Two upright side walls join an excavator's arm to the base plate of a rotating grapple; design the wall, 240 a year. Measured from the arm pin's centre, the bucket link's pin lies 470 mm away at 7° above level, the base plate's top is 375 mm below and runs from 23 to 918 mm forward, and hose elbows with threads of 26.44 and 20.96 mm pass through at (234, −58) and (296, −13) mm; both pins are 80 mm, with spacers and seats up to 140 mm across welded on round them, cross plates meet the inner face 110 and 910 mm forward, and stiffeners run up the outer face from the base, 255 and 625 mm forward, toward the pins. Each wall takes up to 120 kN at the arm pin and 90 kN at the link pin, outdoors and among knocks.

The wall has to carry two pins down to a long weld on the base plate. I cut it by laser from 20 mm S355. Even if the plate alone held the arm pin, 120 kN over 80 × 20 mm is 75 MPa.

Round each pin the outline has a lobe of 98 mm radius. That leaves at least 28 mm outside the spacers and seats for their fillet welds. Hollow curves of 400 and 300 mm radius lead into the lobes, so there is no notch beside a loaded pin.

The foot runs 884 mm along the base, and stops 11 mm short of its rear end. The elbows pass through holes of 27 and 22 mm. There is also a 180 mm hole in the forward part.

The laser cuts the pin holes at 74 mm, not at the 80 mm drawn. They are bored to 80 mm in line with those of the opposite wall after welding, because welding moves them.

CAD program (OpenSCAD, mm):

```openscad
// Cheek, the side wall. X runs forward and Y up from a point on the grapple's slewing axis; the arm pin's centre, from which the brief measures, is at (-455, 1088).

$fn = 360;

G12_D = 20.96;  // ISO 228 oil ports
G34_D = 26.44;
BORE_D = 80;
DECK_Z = 575;
DECK_T = 20;
RACE_H = 60;
RACE_STEP = 13;
// bore, outside and thickness of the slewing ring's two seats, below this wall; only the thicknesses count here, toward the base's height
DECK_RING = [650, 764, 20];
BASE_RING = [740, 850, 15];
SEAT_DEPTH = 5;
INNER_Z = DECK_Z + DECK_T + DECK_RING[2] - SEAT_DEPTH;
OUTER_Z = INNER_Z + RACE_STEP;
BASE_T = 20;
BASE_END = 463;
BASE_Z = OUTER_Z + RACE_H + BASE_RING[2] - SEAT_DEPTH;
BASE_TOP = BASE_Z + BASE_T;
CHEEK_T = 20;
ARM_PIN = [-455, 1088];
PIN_CENTRES = 470;
PIN_SLOPE = 7;
BUCKET_PIN = polar(PIN_CENTRES, PIN_SLOPE, ARM_PIN);
CHEEK_H = 1115;
CHEEK_LOBE_R = 98;
CHEEK_HEEL = [-421, BASE_TOP, 0];
CHEEK_OUTLINE = [
    CHEEK_HEEL,
    [BASE_END, BASE_TOP, 0],
    [BASE_END, CHEEK_H, 0],
    [350, 1517, -400],
    [BUCKET_PIN[0], BUCKET_PIN[1], CHEEK_LOBE_R],
    [-255, 1448, -300],
    [ARM_PIN[0], ARM_PIN[1], CHEEK_LOBE_R]
];
CHEEK_HOLE = [270, 970];
CHEEK_HOLE_D = 180;
GRIP_INLET = [-221, 1030];
TURN_INLET = [-159, 1075];
eps = 0.1;

function polar(length, angle, start = [0, 0]) =
    [start[0] + length * cos(angle), start[1] + length * sin(angle)];

function bearing(a, b) = atan2(b[1] - a[1], b[0] - a[0]);

// Heading of the straight from circle a to circle b, each [x, y, r], anticlockwise round a plate; r < 0 is hollow.
function tangent(a, b) =
    bearing(a, b) - asin((b[2] - a[2]) / norm([b[0] - a[0], b[1] - a[1]]));

// Points of the arc round a circle between two headings; r = 0 is a sharp corner.
function bend(circle, before, after) =
    let (
        turn = ((after - before) % 360 + 360) % 360 - (circle[2] < 0 ? 360 : 0),
        steps = ceil(abs(turn) * $fn / 360)
    )
    circle[2] == 0
        ? [[circle[0], circle[1]]]
        : [for (k = [0 : steps]) polar(circle[2], before + turn * k / steps - 90, circle)];

// The face inside a belt round circles [x, y, r].
module belt(circles) {
    n = len(circles);
    runs = [for (i = [0 : n - 1]) tangent(circles[i], circles[(i + 1) % n])];
    polygon([
        for (i = [0 : n - 1])
            for (p = bend(circles[i], runs[(i + n - 1) % n], runs[i])) p
    ]);
}

module hole(centre, d) {
    translate([centre[0], centre[1], -eps])
        cylinder(d = d, h = CHEEK_T + 2 * eps);
}

module cheek() {
    difference() {
        linear_extrude(height = CHEEK_T)
            belt(CHEEK_OUTLINE);
        for (pin = [ARM_PIN, BUCKET_PIN])
            hole(pin, BORE_D);
        hole(CHEEK_HOLE, CHEEK_HOLE_D);
        for (inlet = [[GRIP_INLET, G34_D], [TURN_INLET, G12_D]])
            hole(inlet[0], ceil(inlet[1] + 0.5));
    }
}

cheek();
```
